An angle chip reads the rotor of a joint actuator from a small magnet, and something must carry that magnet on the shaft's end.

The magnet is a disc, 6 mm across and 2.5 mm thick, magnetised across its diameter. Its free face belongs 45.25 mm behind the output face, 1 mm from the chip. The shaft ends in a stub of 3.97 mm diameter that reaches 41.3 mm. Around its foot, at 38 mm, lies the inner ring of a ball bearing, 8.2 mm across, which turns with the shaft; the bearing's shield and outer ring must stay free. From 38 to 40 mm everything passes through a fixed wall with a 10 mm hole.

It turns at 1,500 rpm with no load to speak of. An off-centre magnet falsifies the angle.

Steel would short-circuit the magnet's field, so this is brass, which also turns quickly. Both bores are cut in one chucking, which sets the magnet true to the shaft.

The lower bore, 4 mm, slides over the stub with 0.03 mm left for adhesive. The upper one, 6.03 mm and 2.5 mm deep, takes the magnet flush with the rim. Between them the step at 42.75 mm is the magnet's seat, and it stays clear of the stub's end.

Height comes from the bearing: the holder rests on the inner ring at 38 mm and is 7.25 mm long, so its rim, and with it the magnet, lands at 45.25 mm without any adjustment.

An outside of 8 mm stays within the bearing's inner ring, leaves a 1 mm wall around the magnet, and clears the hole in the wall by 1 mm all round.

The model, in CadQuery:

```python
"""Magnet holder."""

import cadquery as cq

LEAD = 0.3  # chamfer of the lower bore's mouth and of both outer edges
SLIP = 0.03
BODY_H = 37
Z_FRONT = 3  # front of the actuator's body, 3 behind the output face
Z_REAR = Z_FRONT + BODY_H
BALL_W = 5
Z_REAR_BALL = 33
Z_SEAT = Z_REAR_BALL + BALL_W
STUB_D = 4
HOLDER_D = 8
SENSE_D = 6
SENSE_T = 2.5
SENSE_GAP = 1
CHIP_H = 1.75
STANDOFF_H = 8
Z_BOARD = Z_REAR + STANDOFF_H
Z_SENSE = Z_BOARD - CHIP_H - SENSE_GAP

Z_HOLDER = Z_SEAT

holder = (
    cq.Workplane("XY", origin=(0, 0, Z_HOLDER))
    .circle(HOLDER_D / 2)
    .extrude(Z_SENSE - Z_HOLDER)
    .faces(">Z")
    .edges()
    .chamfer(LEAD)
    .faces(">Z")
    .workplane()
    .cboreHole(STUB_D, SENSE_D + SLIP, SENSE_T)
    .faces("<Z")
    .edges()
    .chamfer(LEAD)
)

result = holder
```
